Contact between a slide-in battery pack and a mower's wiring. Six per mower, 36,000 a year. One pack may have to carry 20 A alone.

Datum: the axis of its fixing screw, a 2.9 mm tapping screw, and the plastic boss face it is screwed up against from below. x across, y towards the incoming pack, z up, in mm.
- The pack's slot is 0.8 wide, centred at x 5. It opens at y 13, runs 16 deep, and spans z 0 to 8.
- The lead plugs on from below with a standard 6.3 × 0.8 push-on receptacle. The contact's tab passes a grommet in a 10 mm hole in the cover at x −5; the cover lies between z −5 and −7.5, and the grommet's lip reaches down to z −9.5.
- Sliding the pack in must not twist the contact. The boss face is round, 6.5 across. Two ribs of the dock form a fork round the blade from y 7 to 12 and from z 3 up, with 0.1 to 0.2 clear on each side.
- Damp outdoor air; frequent plugging.

The slot and the receptacle both want 0.8 mm metal, so one strip of C260 brass makes the whole contact, with no joint in the current's path. The blade is 6 mm high, or 4.8 mm², and carries 20 A at 4.2 A/mm². Over roughly 60 mm of length the contact loses about 0.3 W.

A flat foot 11 mm wide takes the screw. On one side the strip turns up into the blade, on the other it turns down into the tab, each 5 mm from the screw. The foot alone cannot stop the contact turning about its one screw, as it bears on only 6.5 mm of boss; the dock's fork holds the blade after about 0.6°. The blade runs to y 27, so it enters the pack by 14 mm. The tab reaches 18 mm down, which leaves 8.5 mm of it below the grommet for the receptacle; a standard tab needs 7.8 mm. On a plain strip only friction would keep the lead on while the mower shakes, so the tab has a 1.8 mm hole 4.5 mm from its tip, into which the receptacle's detent snaps. The hole leaves 3.6 mm² of brass beside it, or 5.6 A/mm² at 20 A, for less than 2 mm of length. A square end would catch on the receptacle, so both faces are bevelled over the last 1 mm, down to 0.4 mm at the tip.

A progressive die pierces and blanks it, coins the tab's bevel and bends it, with inside bends of one thickness. Tin plating would protect the contact faces from damp only until it wore through, and frequent plugging soon rubs such a soft coat off the blade. The contact is therefore plated with nickel, which is much harder, 3 to 5 µm thick. The nickel goes on after bending, so that the bends don't crack it and the cut edges are covered too; it adds at most 0.01 mm to the thickness.

The part in build123d (millimetres):

```python
"""Dock contact. A foot for one screw, a blade bent up for the pack, and a 6.3 x 0.8 quick-connect tab bent down."""

from build123d import *

CONTACT_T = 0.8  # brass strip; 3 to 5 microns of nickel go on after bending
CONTACT_ARM = 5
CONTACT_FOOT, CONTACT_BLADE, CONTACT_TOP, CONTACT_TAB = 11, 27, 7.6, (6.3, 18)
TAB_HOLE, TAB_BEVEL = (1.8, 4.5), (0.2, 1)  # hole: diameter, distance from the tip; bevel: depth on each face, length

t, arm = CONTACT_T, CONTACT_ARM
with BuildPart() as contact:
    with BuildSketch(Plane.XZ) as section:
        with BuildLine():
            FilletPolyline((-arm, -CONTACT_TAB[1]), (-arm, -t / 2), (arm, -t / 2), (arm, CONTACT_TOP), radius=1.5 * t)
            offset(amount=t / 2, side=Side.BOTH, kind=Kind.INTERSECTION, closed=True)
        make_face()
        with Locations((0, (CONTACT_TOP - CONTACT_TAB[1]) / 2)):
            Rectangle(4 * arm, CONTACT_TOP + CONTACT_TAB[1], mode=Mode.INTERSECT)
        # The tab's end is bevelled on both faces, to lead the receptacle on
        for s in (1, -1):
            Polygon((s * t / 2 - arm, -CONTACT_TAB[1]), (s * t / 2 - arm, TAB_BEVEL[1] - CONTACT_TAB[1]), (s * (t / 2 - TAB_BEVEL[0]) - arm, -CONTACT_TAB[1]), align=None, mode=Mode.SUBTRACT)
    extrude(section.sketch, CONTACT_FOOT / 2, both=True)
    with Locations((arm, 0, CONTACT_TOP)):
        Box(t, CONTACT_BLADE, 6, align=(Align.CENTER, Align.MIN, Align.MAX))
    with Locations((3 - arm, 0, 0)):
        with GridLocations(0, CONTACT_TAB[0] + 10, 1, 2):
            Box(6, 10, 2 * CONTACT_TAB[1], align=(Align.MAX, Align.CENTER, Align.MAX), mode=Mode.SUBTRACT)
    Cylinder(1.6, 3, mode=Mode.SUBTRACT)
    # Hole for the receptacle's detent
    with Locations((-arm, 0, TAB_HOLE[1] - CONTACT_TAB[1])):
        Cylinder(TAB_HOLE[0] / 2, 3, rotation=(0, 90, 0), mode=Mode.SUBTRACT)

result = contact.part
```
